Forearm of a 210 kg handling robot, 300 a year. Its own weight loads the elbow, so keep it light. Origin on the elbow axis; x forward, y along that axis, z up.

- Elbow reducer: seat at y = −175, 270 mm body, 326 mm rim, sixteen M12 on 299 mm. The rim is to be shrouded.
- Elbow motor: seat at y = 75, 130 mm spigot, four M12 on 200 mm.
- Wrist housing: face at x = 760, centre z = −41, 240 mm across, 140 mm spigot, twelve M10 on 170 mm.
- Plate with three wrist motors: face at x = −181, 272 × 356 mm centred on z = −27, six M10 and two 6 mm dowels. In front of it run oiled gears up to 136 mm across.
- A steel shaft runs forward from there on z = −41 to the wrist's reducer, which holds it and sits at x = 1096 on the aluminium wrist housing. Its rear bearing, 68 × 12 mm, starts at x = −118 and must slide as the arm warms by 40 K. Ahead of it come a 1.75 mm circlip on the shaft and a 62 × 7 mm shaft seal.
- Hose tray: two seats at z = 181, x = −156 and 209.
- Smaller things: two M10 oil plugs above the elbow reducer, a 62 × 8 mm shaft seal between it and its motor, two M10 stop buffers 208 mm from the elbow axis, two cable clamps underneath, a hose bracket on the −y side, a coupling box's bracket on the +y side, and a dimple for the gauge that zeroes the elbow.
- Loads: 12.3 kN m peak at the elbow, from a load centred some 1.95 m out; that is 7.5 kN m bending at the front face.

A hollow body with seats on all six sides calls for a cored casting, and low weight for aluminium: iron with the same walls would weigh 2.6 times as much. Sand moulds suit 300 a year.

The walls are 11 mm. The section runs from a rounded box at the elbow to a round 240 mm tube in front, where 7.5 kN m gives 7,500,000 / 433,000 = 17 MPa. The wrist's 240 mm joint face, not strength, sets the tube's size.

A cast bulkhead shuts the gear oil into the rear. Its bearing bore is 15 mm deep for a 12 mm bearing. Over the 1214 mm to the wrist reducer's seat, aluminium outgrows steel by about 0.5 mm at 40 K. The circlip takes 1.75 mm of the 3 mm of float, and the 1.25 mm left is enough.

The 346 mm hub reaches out past the reducer's rim and is bored to 328 mm around it. The seats for reducer, elbow motor, wrist housing, motor plate and tray carry 3 mm of stock and are milled; those for buffers, clamps and brackets stay as cast.

The part in CadQuery (millimetres):

```python
"""Arm."""

import math
import cadquery as cq


def polar(r, angle):
    return r * math.cos(math.radians(angle)), r * math.sin(math.radians(angle))


def circle(d, count, start=0):
    return [polar(d / 2, start + k * 360 / count) for k in range(count)]


def row(pitch, count, x=0, y=0):
    return [(x + (k - (count - 1) / 2) * pitch, y) for k in range(count)]


# bolts: spots, d, grip, length
PITCH = {6: 1, 8: 1.25, 10: 1.5, 12: 1.75}
SLIP = 0.013
STOCK = 3
ARM_Z = -41
MOTOR_SPIGOT, MOTOR_BOLTS = 130, (circle(200, 4, 45), 12, 16, 35)
A3_FLANGE, A3_BODY, A3_RIM = 326, 270, 50
A3_CASE = (circle(299, 16, 11.25), 12, 30, 55)
ELBOW_Y = -225
HUB_D, HUB_Y, A3_GAUGE = 346, -221, (186, -45)  # the elbow's hub shrouds the A3 reducer's rim; the gauge boss on the link's head, by radius and angle
A3_ZERO = 85
A3_STOP_R = 208
A3_STOPS = (-9, 44)
ARM_REAR, ARM_PLATE, ARM_FRONT, ARM_D, ARM_WALL, A3_MOTOR_Y = -199, 18, 760, 240, 11, 75
ARM_BACK, ARM_SEAT_Y = ARM_REAR + ARM_PLATE, ELBOW_Y + A3_RIM
ARM_ROWS = [(ARM_BACK - STOCK, -207, 153, 138, 5), (0, -197, 166, 138, 4.5), (160, -184, 141, 134, 3.6), (260, -175, 115, 129, 3), (380, -166, 96, 124, 2.5),
            (520, -160, 84, 121, 2.15), (650, -161, 79, 120, 2), (ARM_FRONT + STOCK, -161, 79, 120, 2)]
PAD_Z, PAD_X = 181, (-156, 209)
PLATE_SPOTS = [(s * y, z) for s in (1, -1) for y, z in ((55, 125), (116, -50), (100, -160))]
PLATE_DOWEL_D = 6
PLATE_DOWELS = row(254, 2, 0, -20)
A4_WHEEL_MODULE, A4_WHEEL_TEETH = 2, 66
BULKHEAD_X = -118
BULKHEAD_HOLE = 54
FLOAT = 3
HOUSING_BOLTS = (circle(170, 12, 15), 10, 23, 40)
GAUGE_REACH = 53
GAUGE_GAP = 4  # under the feeler at rest
TRAY_BOLTS = ([(x, y) for x in PAD_X for y in (-45, 45)], 10, 6, 25)
SET_D = 31
CLAMP_BOLTS = ([(0, s * (SET_D / 2 + 15)) for s in (1, -1)], 6, 14, 20)
ELBOW_BOLTS = ([(-8, 22), (-8, -22)], 8, 6, 20)
INTERFACE_BOLTS = (row(72, 2), 6, 5, 16)
CENTRE = [(0, 0)]


def fwd(x, y=0, z=0):
    return cq.Plane((x, y, z), (0, 1, 0), (1, 0, 0))


def aft(x, y=0, z=0):
    return cq.Plane((x, y, z), (0, 1, 0), (-1, 0, 0))


def left(y, x=0, z=0):
    return cq.Plane((x, y, z), (1, 0, 0), (0, 1, 0))


def right(y, x=0, z=0):
    return cq.Plane((x, y, z), (1, 0, 0), (0, -1, 0))


def up(z, x=0, y=0):
    return cq.Plane((x, y, z), (1, 0, 0), (0, 0, 1))


def down(z, x=0, y=0):
    return cq.Plane((x, y, z), (1, 0, 0), (0, 0, -1))


def outline(points):
    """A sketch through (x, y) corners; a third number rounds that corner."""
    shape = cq.Sketch().polygon([p[:2] for p in [*points, points[0]]])
    for x, y, radius in (p for p in points if len(p) > 2):
        shape = shape.vertices(cq.selectors.NearestToPointSelector((x, y, 0))).fillet(radius).reset()
    return shape


def prism(on, shape, height):
    return cq.Workplane(on).placeSketch(shape).extrude(height)


def pad(on, w, h, height, r=0):
    shape = cq.Sketch().rect(w, h)
    if r:
        shape = shape.vertices().fillet(r).reset()
    return prism(on, shape, height)


def disc(on, d, height):
    return cq.Workplane(on).circle(d / 2).extrude(height)


def revolved(on, spots, profile):
    """Bodies of revolution from (r, z) corners; a third number rounds that corner."""
    body = cq.Workplane("XZ").placeSketch(outline(profile)).revolve(360, (0, 0, 0), (0, 1, 0)).val()
    return cq.Workplane(on).pushPoints(spots).eachpoint(lambda spot: body.moved(spot), True)


def point(d):
    return d / 2 * math.tan(math.radians(20))


def drilled(on, spots, d, depth, blind=False):
    return revolved(on, spots, [(0, 0), (d / 2, 0), (d / 2, -depth), (0, -depth - point(d) * blind)])


def tapped(on, spots, d, depth, through=False, pitch=None, above=0):
    pitch = pitch or PITCH[d]
    core, deep = d - pitch, depth + 2 * pitch
    end = [(0, -depth)] if through else [(core / 2, -depth), (core / 2, -deep), (0, -deep - point(core))]
    return revolved(on, spots, [(0, above), (d / 2, above), (d / 2, -depth)] + end)


def threads(on, bolts, through=0):
    """The tapped holes of a bolted joint; on is the joint's face and looks toward the heads."""
    spots, d, grip, length = bolts
    return tapped(on, spots, d, through or math.ceil(length - grip + 1.5 * PITCH[d]), bool(through))


def flipped(spots):
    return [(x, -y) for x, y in spots]


def bored(on, d, depth, lead=0.8):
    """A machined bore with its lead-in."""
    return revolved(on, CENTRE, [(0, 0), *([(d / 2 + lead, 0)] if lead else []), (d / 2, -lead), (d / 2, -depth), (0, -depth)])


def faced(on, d):
    """A round machined face on a casting."""
    return disc(on, d, STOCK + 1)


def skimmed(on, w, h):
    """An oblong machined face on a casting."""
    return pad(on, w, h, STOCK + 2)


def station(x, z0, z1, half, n):
    """A casting's outline at x: z0 to z1 wide on the parting, half high to each side, with draft. n: 2 an ellipse, 6 nearly square."""
    z, wide, edges = (z0 + z1) / 2, (z1 - z0) / 2, []
    lean = min(math.tan(math.radians(1.5)) * half, 0.6 * wide) * min(n - 2, 1)
    for high in (-half, half):
        turns = [k * math.pi / 400 for k in range(401)]
        rise = [abs(math.sin(t)) ** (2 / n) if 0 < k < 400 else 0 for k, t in enumerate(turns)]
        fine = [cq.Vector(x, high * r, z + (wide - lean * r) * math.copysign(abs(math.cos(t)) ** (2 / n), math.cos(t))) for t, r in zip(turns, rise)]
        run = [0]
        for a, b in zip(fine, fine[1:]):
            run.append(run[-1] + (b - a).Length)
        points = [fine[0]]
        for k in range(1, 14):
            s = run[-1] * k / 14
            i = sum(r <= s for r in run) - 1
            points.append(fine[i] + (fine[i + 1] - fine[i]) * ((s - run[i]) / (run[i + 1] - run[i])))
        points.append(fine[-1])
        ways = [cq.Vector(0, way * high, -lean).normalized() * (run[-1] / 14) for way in (1, -1)]
        edges.append(cq.Edge.makeSpline(points, ways, parameters=list(range(15)), scale=False))
    return cq.Wire.assembleEdges(edges)


def lofted(rows, count=24):
    """A smooth solid through the rows, which are first spread evenly on curves that don't overshoot."""
    steps = [math.hypot(b[0] - a[0], max(abs(v - u) for u, v in zip(a[1:4], b[1:4]))) for a, b in zip(rows, rows[1:])]
    rates = [[(v - u) / h for u, v in zip(a, b)] for a, b, h in zip(rows, rows[1:], steps)]
    slopes = [rates[0], *([2 * p * q / (p + q) if p * q > 0 else 0 for p, q in zip(a, b)] for a, b in zip(rates, rates[1:])), rates[-1]]
    wires = []
    for i in range(count):
        s, k = i * sum(steps) / (count - 1), 0
        while k < len(steps) - 1 and s > steps[k]:
            s, k = s - steps[k], k + 1
        t, h = s / steps[k], steps[k]
        wires.append(station(*((1 + 2 * t) * (1 - t) ** 2 * a + t * (1 - t) ** 2 * h * p + t * t * (3 - 2 * t) * b + t * t * (t - 1) * h * q
                               for a, b, p, q in zip(rows[k], rows[k + 1], slopes[k], slopes[k + 1]))))
    return cq.Workplane(obj=cq.Solid.makeLoft(wires))


def inset(rows, wall):
    return [(x, z0 + wall, z1 - wall, half - wall, n) for x, z0, z1, half, n in rows]


def boss(on, d, height, edge=4):
    """A round cast boss with 2 degrees of draft; d is at its top."""
    return revolved(on, CENTRE, [(0, 0), (d / 2 + 0.035 * height, 0), (d / 2, height, edge), (0, height)])


def stop_seat(radius, angle, y, way):
    """The seat of a buffer on a circle about a level axis; it looks along the circle."""
    (x, z), (u, w) = polar(radius, angle), polar(way, angle + 90)
    return cq.Plane((x, y, z), (0, 1, 0), (u, 0, w))


def radial(radius, angle, y):
    """A seat that looks outward from a level axis."""
    x, z = polar(1, angle)
    return cq.Plane((radius * x, y, radius * z), (0, 1, 0), (x, 0, z))


A3_SEATS = [stop_seat(A3_STOP_R, a, -186, way) for a, way in zip(A3_STOPS, (-1, 1))]
ARM_CLAMPS = [down(-176, 300).rotated((0, 0, -140)), down(-207, -110).rotated((0, 0, 180))]
ELBOW_SEAT = right(-130, 370, 40)
INTERFACE_SEAT = left(126, 540, ARM_Z)
A3_PLUGS = [radial(176, a, -108) for a in (78, 102)]
# The face that the zeroing gauge's sprung feeler is pushed against
A3_NOTCH = right(ELBOW_Y - 42 + GAUGE_REACH + GAUGE_GAP, *polar(A3_GAUGE[0], A3_GAUGE[1] + A3_ZERO))


def arm_body():
    body = lofted(ARM_ROWS).union(boss(right(-84), HUB_D, -84 - HUB_Y + STOCK, 2))
    lips = [[(*polar(math.hypot(r, t), angle + s * math.degrees(math.atan2(t, r))), *edge) for r, t, *edge in ((168, 0), (234, 0), (234, 26, 4), (248, 26, 8))]
            for angle, s in zip(A3_STOPS, (-1, 1))]  # they shield the buffers
    body = body.union(prism(right(-96), outline([*lips[0], (*polar(278, sum(A3_STOPS) / 2), 240), *lips[1][::-1]]), 114))
    for x in PAD_X:
        body = body.union(pad(up(100, x), 44, 130, PAD_Z + STOCK - 100, 10))
    for seat in ARM_CLAMPS:
        body = body.union(pad(seat, 44, 100, -26, 8))
    return body.union(pad(INTERFACE_SEAT, 100, 44, -26, 8)).union(pad(ELBOW_SEAT, 72, 78, -110, 8))


def arm_room():
    room = lofted(inset([(-100, -203, 160, 138, 4.8), *ARM_ROWS[1:-1], (ARM_FRONT - 32, -161, 79, 120, 2)], ARM_WALL))
    room = room.union(pad(fwd(ARM_BACK - STOCK, 0, -27), 238, 322, 66, 70))  # the gear case behind the bulkhead
    for y, z in PLATE_SPOTS:
        room = room.cut(
            cq.Workplane(fwd(ARM_BACK - STOCK))
            .center(1.1 * y, 1.1 * z)
            .slot2D(0.2 * math.hypot(y, z) + 26, 26, math.degrees(math.atan2(z, y)))
            .extrude(66)
        )
    tip = A4_WHEEL_MODULE * (A4_WHEEL_TEETH / 2 + 1)
    return (
        room
        .cut(boss(left(-150), 290, 66, 10))
        .cut(boss(right(150), 268, 150 - A3_MOTOR_Y + 30, 10))
        .union(disc(fwd(ARM_FRONT - 40, 0, ARM_Z), 134, 40 + STOCK))
        .union(disc(fwd(ARM_BACK, 0, ARM_Z), 2 * tip + 10, BULKHEAD_X - ARM_BACK))
        .cut(boss(fwd(BULKHEAD_X, 0, ARM_Z), 88, 26, 3))
        .union(disc(fwd(ARM_BACK, 0, ARM_Z), BULKHEAD_HOLE, -90 - ARM_BACK))
    )


def arm_pockets():
    a, b = A3_STOPS[0] + 8, A3_STOPS[1] - 8
    between = outline([(*polar(r, angle), 7) for r, angle in ((186, a), (228, a), (240, (a + b) / 2), (228, b), (186, b), (198, (a + b) / 2))])
    return (
        boss(left(ARM_SEAT_Y - STOCK), 258, -96 - ARM_SEAT_Y + STOCK, 3)
        .union(disc(left(HUB_Y - STOCK), HUB_D - 24, ARM_SEAT_Y - HUB_Y))
        .union(boss(right(150), 246, 150 - A3_MOTOR_Y - STOCK, 3))
        .union(prism(right(-135), between, 75))
    )


arm = arm_body().cut(arm_room()).cut(arm_pockets())

arm = (
    arm
    .cut(faced(right(HUB_Y), HUB_D + 4))
    .cut(bored(right(HUB_Y), A3_FLANGE + 2, ARM_SEAT_Y - HUB_Y - STOCK - 1))
    .cut(faced(right(ARM_SEAT_Y), A3_FLANGE + 2))
    .cut(bored(right(ARM_SEAT_Y), A3_BODY, 56))
    .cut(threads(right(ARM_SEAT_Y), A3_CASE))
    .cut(bored(right(-96), 62, 8, lead=0))
    .cut(bored(right(-88), 56, 6, lead=0))
)
for seat in A3_PLUGS:
    arm = arm.cut(tapped(seat, CENTRE, 10, 10, pitch=1, above=4)).cut(drilled(seat, CENTRE, 8, 50))

arm = (
    arm
    .cut(faced(left(A3_MOTOR_Y), 233))
    .cut(bored(left(A3_MOTOR_Y), MOTOR_SPIGOT, 5))
    .cut(bored(left(A3_MOTOR_Y - 5), 60, 27, lead=0))
    .cut(threads(left(A3_MOTOR_Y), MOTOR_BOLTS))
    .cut(skimmed(aft(ARM_BACK, 0, -20), 290, 400))
    .cut(threads(aft(ARM_BACK), (flipped(PLATE_SPOTS), 10, ARM_PLATE, 40)))
    .cut(drilled(aft(ARM_BACK), flipped(PLATE_DOWELS), PLATE_DOWEL_D, PLATE_DOWEL_D + 1, blind=True))
    .cut(bored(aft(BULKHEAD_X, 0, ARM_Z), 68 + SLIP, 12 + FLOAT, lead=0.5))
    .cut(bored(aft(BULKHEAD_X + 12 + FLOAT, 0, ARM_Z), 62, 7, lead=0))
    .cut(faced(fwd(ARM_FRONT, 0, ARM_Z), ARM_D + 6))
    .cut(bored(fwd(ARM_FRONT, 0, ARM_Z), 140, 8))
    .cut(threads(fwd(ARM_FRONT, 0, ARM_Z), HOUSING_BOLTS))
)
for x in PAD_X:
    arm = arm.cut(skimmed(up(PAD_Z, x), 50, 140))
arm = arm.cut(threads(up(PAD_Z), TRAY_BOLTS))
for seat in A3_SEATS:
    arm = arm.cut(tapped(seat, CENTRE, 10, 18))
for seat in ARM_CLAMPS:
    arm = arm.cut(threads(seat, CLAMP_BOLTS))
arm = (
    arm
    .cut(threads(ELBOW_SEAT, ELBOW_BOLTS))
    .cut(threads(INTERFACE_SEAT, INTERFACE_BOLTS, ARM_WALL + 8))
    .cut(drilled(A3_NOTCH, CENTRE, 6, 1.5, blind=True))
)

result = arm
```
